- Clamps the end cap of an air cylinder to its barrel. The machine's bracket then bolts to this same screw, with an M4 screw from outside.
- Barrel: aluminium, M4 thread 13 mm deep.
- Cap: 20 mm thick, with a 4.5 mm hole and a 7.4 mm counterbore whose floor is 6.7 mm from the barrel. Nothing may stand out of the cap's end face.
- Pull: up to 122 N from 8 bar, as the bore's axis lies 4 mm above the middle of the cap's four screws, which stand on a 33 mm square; and up to 204 N from the bracket. Tightened from outside to 2 N m.
- Indoors, damp air.
- Eight in each cylinder, 12,000 a year.

At 12,000 a year this is a cold-headed part: 23MnB4 with a rolled thread, hardened to class 8.8 and zinc plated against damp.

The head is long, because it must bring a thread out to the bracket. At 13 mm it ends 0.3 mm below the cap's face, and at 7 mm across it clears the counterbore by 0.2 mm a side. The 18 mm shank puts 11.3 mm into the barrel, 2.8 diameters in aluminium, and stays 1.7 mm off the end of the thread there.

Key and bracket screw share one opening. A 4 mm hexagon socket, 2.8 mm deep, is just wide enough for an M4 screw to pass. Below it the head is tapped M4 down to 9 mm, which gives the bracket 6.2 mm of thread.

The 326 N of pull on an M4 thread's 8.8 mm² is 37 MPa, small beside the tightening load.

The model, in build123d:

```python
"""Cap screw, head up; z = 0 is under the head, 6.7 mm from the barrel."""

from math import cos, radians, sin
from build123d import *

M4 = (4, 0.7)
TIE_HEAD_D, TIE_HEAD_L, TIE_L, TIE_THREAD, TIE_BLANK = 7, 13, 18, 16, 3.55
TIE_KEY, TIE_KEY_DEEP, MOUNT_TAP, MOUNT_DRILL = 4.08, 2.8, 9, 10.2  # for a 4 mm key to ISO 2936


def core(thread):
    """Tap drill."""
    return round(thread[0] - thread[1], 2)


def drilled(d, deep, sink=0, tap=None, tap_deep=0, point=140):
    """A hole down -z from its mouth, with its countersink, thread and drill point."""
    mouth = tap[0] if tap else d
    line = [(0, 0), (sink / 2, 0), (mouth / 2, (mouth - sink) / 2)] if sink else [(0, 0), (mouth / 2, 0)]
    if tap:
        line += [(mouth / 2, -tap_deep), (d / 2, -tap_deep)]
    if deep > tap_deep:
        line.append((d / 2, -deep))
    return turned([*line, (0, -deep - d / 2 * cos(radians(point / 2)) / sin(radians(point / 2)))])


def turned(outline, axis=Axis.Z):
    """A round body from its half section: (radius, z) about Z, or (x, radius) about X."""
    with BuildPart() as body:
        with BuildSketch(Plane.XZ):
            with BuildLine():
                Polyline(*outline, close=True)
            make_face()
        revolve(axis=axis)
    return body.part


def socket(across, deep, z):
    """A hexagon socket down from z."""
    with BuildPart() as key:
        with BuildSketch(Plane.XY.offset(z)):
            RegularPolygon(across / 2, 6, major_radius=False)
        extrude(amount=-deep)
    return key.part


r, shank = TIE_HEAD_D / 2, TIE_BLANK / 2
with BuildPart() as screw:
    add(turned([(0, -TIE_L), (shank - 0.3, -TIE_L), (M4[0] / 2, 0.5 - TIE_L), (M4[0] / 2, TIE_THREAD - TIE_L), (shank, TIE_THREAD - TIE_L), (shank, 0),
                (r - 0.2, 0), (r, 0.2), (r, TIE_HEAD_L - 0.3), (r - 0.3, TIE_HEAD_L), (0, TIE_HEAD_L)]))
    add(socket(TIE_KEY, TIE_KEY_DEEP, TIE_HEAD_L), mode=Mode.SUBTRACT)
    with Locations((0, 0, TIE_HEAD_L - TIE_KEY_DEEP)):
        add(drilled(core(M4), MOUNT_DRILL - TIE_KEY_DEEP, 0, M4, MOUNT_TAP - TIE_KEY_DEEP, point=118), mode=Mode.SUBTRACT)

result = screw.part
```
